- Stops cooling air from slipping over a block of fins instead of through it.
- The block's top is flat metal, 73.8 mm across the flow and 54 mm along it.
- A flat duct roof closes down onto the seal and ends 1.35 mm above the fins.
- Pressure along the duct: up to 600 Pa.
- Air at up to about 50 °C, for years without a break.
- It must stay put while the roof is lowered, and must not push the roof up.
- Three per card: 300,000 a year.

The gap is small and varies with the parts round it, so the seal has to give. Soft polyurethane foam with its own adhesive does that, cut from sheet with a steel-rule die. It must be a flame-retardant grade, because it lies in the air stream of a 350 W card and plain foam would feed a fire there.

Stock 2 mm thick is squeezed to 1.35 mm, or by 32%. That leaves room for the gap to vary either way without opening or crushing the foam.

The strip is 74 mm long, so it covers the full 73.8 mm width of the fins. Along the flow 10 mm is enough: 600 Pa on a gap of 74 × 1.35 mm pushes with only 0.06 N. Covering all 54 mm would take over five times the foam and press five times as hard on the roof. Corners have a 0.5 mm radius.

The part in CadQuery (millimetres):

```python
"""Top seal."""

import cadquery as cq

TOP_SEAL = (10, 74, 2)

result = cq.Workplane("XY").box(*TOP_SEAL, centered=(True, True, False)).edges("|Z").fillet(0.5)
```
